Background: a toy robot's head has a flat top with a screw hole in it. A light-coloured cap covers this spot and finishes the head.

Datum: the centre of the screw hole at the level of the flat top, x toward the face, z up, in mm.
- Flat top: x −16.6 to 14, y ±23.8, with rounded corners. The cap stays within it.
- At the centre is a recess at least 5.4 across and 3.3 deep. A thread-forming screw, 2.6 × 8, comes up through its floor, which is 1.8 thick.
- A 2.8 mm hole, 1.8 deep, at y 7.6.
- The cap must not turn, and no fastener may show.
- A child presses on it with up to 20 N.
- Edges have to be safe to touch.
- 100,000 pieces a year.

No fastener may show, so the cap is a hollow dome held from inside the head. I mould it in ABS, which takes a thread-forming screw and a good surface.

At its foot it is 45.6 mm wide and 29 mm long, 0.7 to 1.3 mm inside the edge of the flat top all round. It rises 5.8 mm with a wall of 1.5 mm, and its upper edge is rounded.

A boss 5.2 mm across at its tip hangs from the dome into the recess. Its 2.2 mm pilot is 7.6 mm deep and ends 1.5 mm under the outer surface. The screw passes 1.8 mm of the head and so bites about 6 mm. The boss stands on the floor of the recess and supports the middle of the dome when a child presses on it.

One screw alone would let the cap turn, so a 2.6 mm peg enters the second hole. Three shallow dimples decorate the top.

CAD program (build123d, mm):

```python
"""Crown. X is toward the face and Z up, as in the brief, but the head's flat top lies at z = 28.5."""

import math
from build123d import *

TAPER = 0.7  # the draft of bosses, bores and hidden ribs
PILOT_D = 2.2
PILOT_DEPTH = 7.6
BOSS_D = 5.2
CROWN = [(28.5, 0, 15.3, 8.6, 22.8, -11.5, -17.5), (29.6, 0.5, 15, 8.4, 22.4, -11.3, -17.2), (32.2, 3, 12.6, 7, 19.3, -9.5, -14.5), (34.3, 0, 6, 3.4, 9.5, -5.5, -8)]
HEAD_FACE_R, HEAD_CHEEK_R, HEAD_REAR_R = 2.1, 0.33, 0.45  # as parts of the half width
CROWN_SCREW, CROWN_PEG, CROWN_FOOT, CROWN_DIMPLES = (0, 0), (0, 7.6), 25.2, [(5, 0), (1, 13), (1, -13)]


def tan(degrees):
    return math.tan(math.radians(degrees))


def both_sides(half):
    """The corners (x, y, radius) of an outline that is symmetric about X, from those on and above that axis."""
    return [*half, *[(x, -y, r) for x, y, r in reversed(half) if y]]


def sides(corners):
    """The direction and the inward normal of each side of an outline."""
    points = [Vector(c[0], c[1]) for c in corners]
    pairs = list(zip(points, points[1:] + points[:1]))
    hand = math.copysign(1, sum(a.cross(b).Z for a, b in pairs))
    ways = [(b - a).normalized() for a, b in pairs]
    return ways, [Vector(-w.Y, w.X) * hand for w in ways]


def corner_arcs(corners, inset, z):
    """Start, apex, end and weight of the arc at each corner, with the sides moved in by inset (one size, or one a side)."""
    count = len(corners)
    insets = inset if isinstance(inset, list) else [inset] * count
    ways, normals = sides(corners)
    apexes, reaches, weights = [], [], []
    for k, (x, y, radius) in enumerate(corners):
        a, b, cos = insets[k - 1], insets[k], ways[k - 1].dot(ways[k])
        slip = (a - b) / 2 / max(1 - cos, 0.3)
        apexes.append(Vector(x, y, z) + (normals[k - 1] + normals[k]) * ((a + b) / 2 / (1 + cos)) + (normals[k - 1] - normals[k]) * slip)
        radius = radius and max(radius - math.copysign(1, ways[k].dot(normals[k - 1])) * (a + b) / 2, 0.25)
        reaches.append(radius * math.sqrt(max(1 - cos, 0) / (1 + cos)))
        weights.append(math.sqrt((1 + cos) / 2))
    runs = [apexes[(k + 1) % count] - apexes[k] for k in range(count)]
    room = [min(1, 0.97 * runs[k].length / (reaches[k] + reaches[(k + 1) % count] or 1e-9)) for k in range(count)]
    reaches = [reach * min(room[k - 1], room[k]) for k, reach in enumerate(reaches)]
    return [(p - runs[k - 1].normalized() * reaches[k], p, p + runs[k].normalized() * reaches[k], weights[k]) for k, p in enumerate(apexes)]


def outline(corners, inset=0.0, z=0.0):
    """A closed wire of lines and corner arcs."""
    arcs, edges = corner_arcs(corners, inset, z), []
    for (start, apex, end, weight), following in zip(arcs, arcs[1:] + arcs[:1]):
        if (end - start).length > 1e-6:
            edges.append(Edge.make_three_point_arc(start, (start + apex * 2 * weight + end) / (2 + 2 * weight), end))
        edges.append(Edge.make_line(end, following[0]))
    return Wire(edges)


def post(spot, d, z0, z1, draft=TAPER, at=Plane.XY):
    """A round of diameter d at z0, narrowing toward z1 by the draft."""
    height, plane = abs(z1 - z0), Plane((spot[0], spot[1], z0), (1, 0, 0), (0, 0, z1 - z0))
    return at * (Solid.make_cone(d / 2, d / 2 - height * tan(draft), height, plane) if draft else Solid.make_cylinder(d / 2, height, plane))


def turned(profile, spot=(0, 0), at=Plane.XY):
    """A profile of (radius, height) or (radius, height, corner radius), revolved about Z through spot."""
    section = Plane.XZ * Face(outline([(*p, 0)[:3] for p in profile]))
    return at * (Pos(*spot) * Solid.revolve(section, 360, Axis.Z))


def pilot(spot, mouth, way, depth=PILOT_DEPTH, at=Plane.XY, d=PILOT_D):
    """The cored hole for a thread-forming screw, with its lead-in."""
    r, end = d / 2, mouth + way * depth
    return turned([(0, mouth - way * 0.1), (r + 0.4, mouth - way * 0.1), (r, mouth + way * 0.3), (r - depth * tan(TAPER), end), (0, end)], spot, at)


def skin(levels, inset=0.0, closed=(False, True), edge=0.0, at=Plane.XY):
    """A smooth body through levels (z, blend, corners). The crease at each level is rounded over its blend, and the last
    end's rim by edge. With an inset it is the same body so much thinner: the room inside a shell."""
    rings, last = [], len(levels) - 1
    for k, (z, _, corners) in enumerate(levels):
        (z0, _, low), (z1, _, high) = levels[max(k - 1, 0)], levels[min(k + 1, last)]
        shifts = [Vector(b[0] - a[0], b[1] - a[1]) for a, b in zip(low, high)]
        slopes = [(shifts[i] + shifts[(i + 1) % len(shifts)]).dot(n) / 2 / (z1 - z0) for i, n in enumerate(sides(corners)[1])]
        drop = inset * sum(s / math.hypot(1, s) for s in slopes) / len(slopes)
        if k in (0, last):
            drop = inset * closed[k > 0] * math.copysign(1, z1 - z0) * (1 if k else -1)
        insets = [inset * math.hypot(1, s) - s * drop for s in slopes]
        rings.append(corner_arcs(corners, insets, z - drop))
    blends = [blend for _, blend, _ in levels]
    if edge:
        blends[last] = max(edge - inset, 0.4)
        rings.append(corner_arcs(corners, [i + blends[last] for i in insets], z - drop))
    nets = [[(p, w) for start, apex, end, weight in ring for p, w in ((start, 1), (apex, weight), (end, 1))] for ring in rings]

    def toward(k, other):
        gap = sum((a[0] - b[0]).length for a, b in zip(nets[k], nets[other])) / len(nets[k])
        f = 1 if other > last else min(blends[k] / gap, 0.48)
        return [(a + (b - a) * f, u + (v - u) * f) for (a, u), (b, v) in zip(nets[k], nets[other])]

    bands, start = [], nets[0]
    for k in range(1, len(nets)):
        blended = k < len(nets) - 1 and blends[k]
        stop = toward(k, k - 1) if blended else nets[k]
        if k <= last:
            bands.append([start, stop])
        start = toward(k, k + 1) if blended else stop
        if blended:
            bands.append([stop, nets[k], start])
    count = len(nets[0])
    spans = [span for i in range(0, count, 3) for span in ((i, i + 1, i + 2), (i + 2, (i + 3) % count))]
    faces = [Face.make_bezier_surface([[row[i][0] for i in span] for row in band], [[row[i][1] for i in span] for row in band]) for band in bands for span in spans]
    for net in (nets[0], nets[-1]):
        faces.append(Face(Wire([Edge.make_bezier(*[net[i][0] for i in span], weights=[net[i][1] for i in span]) for span in spans])))
    return at * Solid(Shell(faces))


def screw_boss(spot, tip, root):
    return post(spot, BOSS_D, tip, root, -TAPER)


def head_levels(rows):
    return [(z, blend, both_sides([(nose, 0, HEAD_FACE_R * half), (cheek, half, HEAD_CHEEK_R * half), (corner, half, HEAD_REAR_R * half), (back, 0, HEAD_FACE_R * half)]))
            for z, blend, nose, cheek, half, corner, back in rows]


def crown_form(inset=0.0):
    return skin(head_levels(CROWN), inset, edge=1.5)


base, top = CROWN[0][0], CROWN[-1][0]
with BuildPart() as crown:
    add(crown_form())
    add(crown_form(1.5), mode=Mode.SUBTRACT)
    add([screw_boss(CROWN_SCREW, CROWN_FOOT, top - 1), post(CROWN_PEG, 2.6, base - 1.6, top - 1, -TAPER)])
    add(pilot(CROWN_SCREW, CROWN_FOOT, 1), mode=Mode.SUBTRACT)
    add([post(spot, 2.4, base, top + 1, 0) - crown_form(0.4) for spot in CROWN_DIMPLES], mode=Mode.SUBTRACT)

result = crown.part
```
